The white covers of a water cannon need one fixing point out beside a pipe joint. Origin: the joint's axis, at the outer face of two nuts on its flange; x forward, y outward along the axis, which here is to the machine's right, z up (a left-handed set).

- Two M6 studs stand through those nuts at (x, z) = (48.8, 14.9) and (11.5, 49.7).
- A 70 mm pipe leaves the flange along the axis and turns down and back. Its root is 78 mm across.
- The fixing point is at y = 57.2, z = 42. M6 posts for the front and rear covers screw together there along x, and the front post stands on a face at x = −21.5.
- A hand pushing on the cover sends about 170 N rearward through it.
- Outdoors. Yearly quantity 1,500.

The fixing point faces forward while the studs face outward, so two flats at right angles are needed: 3 mm S700MC, laser cut, bent once and painted.

The foot is a curved strip that follows the flange from stud to stud round the upper front of the pipe. It keeps outside the pipe's root, and since the pipe leaves downward the bracket can drop in from above. At the top the strip runs back to the bend. There a tongue turns outward, with its front face at x = −21.5 and a 6.6 mm hole for the posts.

The strip's neck beside the bend is the weak place. It is 13.5 mm wide, so 170 N on a 56 mm lever gives 170 × 56 / 20.3 = 470 MPa. Plain S355 yields at 355 MPa, so a full shove could leave the bracket bent. A wider neck alone won't do, since the bend, 16 mm wide, would still see 170 × 56 / 24 = 397 MPa. The steel is therefore S700MC, whose yield of 700 MPa is 1.5 times the neck's stress. It wants an inner bend radius of about twice the sheet's thickness, and the bend's 6 mm gives it that.

The part in build123d (millimetres):

```python
"""Lobe bracket. Here x is forward, y up and z outward from the nuts' face; the joint's axis lies at x = 92, y = 274."""

import math
from collections import namedtuple
from build123d import *

def sin(degrees):
    return math.sin(math.radians(degrees))


def cos(degrees):
    return math.cos(math.radians(degrees))


def tan(degrees):
    return math.tan(math.radians(degrees))


def polar(radius, angle, centre=(0, 0)):
    return centre[0] + radius * cos(angle), centre[1] + radius * sin(angle)


TILT_X, TILT_Z = 92, 274
CLEAR = {3: 3.4, 4: 4.5, 5: 5.5, 6: 6.6}
TILT_FACE = 54
TILT_CLOCK = 137
HOUSING_END = 82
JOINT_T = 8
JOINT_CIRCLE, JOINT_SCREWS = 102, (70, 150, -150, -70)  # from the inside of the bend
WASHER_T = 1.6
NUT_H = 5.2
BRACKET_SEAT = JOINT_T + WASHER_T + NUT_H  # brackets lie on the flange's nuts, outside its clamp
FRAME_FACE, SHEET_T, BEND_R = 70.5, 3, 6  # the sheet is S700MC, which wants a bend radius of twice its thickness
LOBE_SCREW = (208, 316)
LOBE_Y = TILT_FACE + HOUSING_END + BRACKET_SEAT
LOBE_STRIP, LOBE_RADII, LOBE_FROM = (310, 326), (41, 58), 8
Bore = namedtuple("Bore", "at along d depth thread thread_depth flat pitch reamed", defaults=(0, 0, False, 0, False))
UP = (0, 0, 1)


def outline(corners):
    """A face from corners (x, y) or (x, y, radius)."""
    with BuildSketch(mode=Mode.PRIVATE) as sketch:
        with BuildLine():
            Polyline(*[c[:2] for c in corners], close=True)
        make_face()
        for x, y, *radius in corners:
            if radius and radius[0]:
                fillet(sketch.vertices().sort_by_distance((x, y, 0))[0], radius[0])
    face = sketch.sketch.face()
    return face if face.normal_at().Z > 0 else -face


def spin(outside, inside=(), at=Plane.XY, mode=Mode.ADD):
    """Revolves the profiles (diameter, z), both with z rising, about the plane's normal."""
    inside = inside or [(0, outside[0][1]), (0, outside[-1][1])]
    corners = [(p[0] / 2, *p[1:]) for p in [*outside, *inside[::-1]]]
    corners = [c for k, c in enumerate(corners) if c[:2] != corners[k - 1][:2]]
    revolve(at * (Plane.XZ * outline(corners)), Axis(at.origin, at.z_dir), mode=mode)


def drill(bores):
    """Drills the holes; threads are plain, at their major diameter."""
    for b in bores:
        shape = [(b.thread, -1), (b.thread, b.thread_depth), (b.d, b.thread_depth)] if b.thread else [(b.d, -1)]
        shape += [(b.d, b.depth), (0, b.depth + (0 if b.flat else b.d / 2 / tan(59)))]
        spin(shape, at=Plane(b.at, z_dir=b.along), mode=Mode.SUBTRACT)


def fold(start, end, way):
    """Bends the sheet up (1) or down (-1) along an edge that has the sheet on its left; gives the plane of the flange's inner face."""
    a, b = Vector(*start), Vector(*end)
    along, lift = (b - a).normalized(), Vector(0, 0, way)
    out, hinge = along.cross(Vector(UP)), a + Vector(0, 0, SHEET_T + BEND_R if way > 0 else -BEND_R)
    edge = Face(Wire.make_polygon([a, b, b + Vector(0, 0, SHEET_T), a + Vector(0, 0, SHEET_T)]))
    revolve(edge, Axis(hinge, out.cross(lift)), 90)
    return Plane(hinge + out * BEND_R, x_dir=lift.cross(out), z_dir=out)


TILT = Plane((TILT_X, -TILT_FACE, TILT_Z), x_dir=(cos(TILT_CLOCK), 0, sin(TILT_CLOCK)), z_dir=(0, -1, 0))


def joint_screws(face):
    return [face * Pos(*polar(JOINT_CIRCLE / 2, a)) for a in JOINT_SCREWS]


HOUSING_JOINT = Pos(0, 0, HOUSING_END) * Rot(0, 0, 90)
TILT_JOINT = TILT.location * HOUSING_JOINT
GROMMET_HOLE = 12


def sheet_flange(bend, corners, holes=()):
    """A flange on a bend; its corners and holes are measured along the bend from its start, and out from it."""
    plane = fold(*bend)
    place = lambda a, b, *rest: (a * (plane.x_dir.dot(Vector(*bend[1]) - Vector(*bend[0])) > 0 or -1), b, *rest)
    extrude(plane * outline([place(*c) for c in corners]), SHEET_T)
    drill([Bore(plane.from_local_coords(place(a, b)), plane.z_dir, d, SHEET_T + 1, flat=True) for a, b, d in holes])


def web(corners, holes, notches=()):
    """The face of a sheet piece that stays flat; a notch lets a grommet slide in from the edge."""
    with BuildSketch(mode=Mode.PRIVATE) as sketch:
        add(outline(corners))
        for x, y, d in holes:
            with Locations((x, y)):
                Circle(d / 2, mode=Mode.SUBTRACT)
        for place in notches:
            with Locations(place):
                Rectangle(GROMMET_HOLE - 1, 30, align=(Align.CENTER, Align.MIN), mode=Mode.SUBTRACT)
    return sketch.sketch


LOBE_FIXINGS = joint_screws(TILT_JOINT)[1:3]
LOBE_HOLES = [(p.position.X, p.position.Z, CLEAR[6]) for p in LOBE_FIXINGS]
LOBE_EDGE = FRAME_FACE + BEND_R
round_tilt = lambda radius, angle: polar(radius, angle, (TILT_X, TILT_Z))
LOBE_FOOT = [(LOBE_EDGE, LOBE_STRIP[1]), (LOBE_EDGE, LOBE_STRIP[0]), (LOBE_EDGE + 2, LOBE_STRIP[0] + 2), (*round_tilt(LOBE_RADII[0] + 5, 88), 30), (*round_tilt(LOBE_RADII[0] + 4, 45), 30),
             (*round_tilt(LOBE_RADII[0] + 1, LOBE_FROM), 3), (*round_tilt(LOBE_RADII[1] + 1, LOBE_FROM), 4), (*round_tilt(LOBE_RADII[1] + 2, 32), 40), (*round_tilt(LOBE_RADII[1] + 2, 62), 40),
             (*round_tilt(LOBE_RADII[1] + 2, 88), 30), (LOBE_EDGE + 3, LOBE_STRIP[1])]
LOBE_BEND = (LOBE_FOOT[0], LOBE_FOOT[1], 1)
LOBE_REACH = LOBE_SCREW[0] - LOBE_Y - SHEET_T - BEND_R
LOBE_FLANGE = [(0, 0), (LOBE_STRIP[1] - LOBE_STRIP[0], 0), (LOBE_STRIP[1] - LOBE_STRIP[0] + 3, LOBE_REACH + 9, 6), (1, LOBE_REACH + 9, 6)]
LOBE_FLANGE_HOLES = [(LOBE_STRIP[1] - LOBE_SCREW[1], LOBE_REACH, CLEAR[6])]

with BuildPart() as bracket:
    extrude(web(LOBE_FOOT, LOBE_HOLES), SHEET_T)
    sheet_flange(LOBE_BEND, LOBE_FLANGE, LOBE_FLANGE_HOLES)

result = bracket.part
```
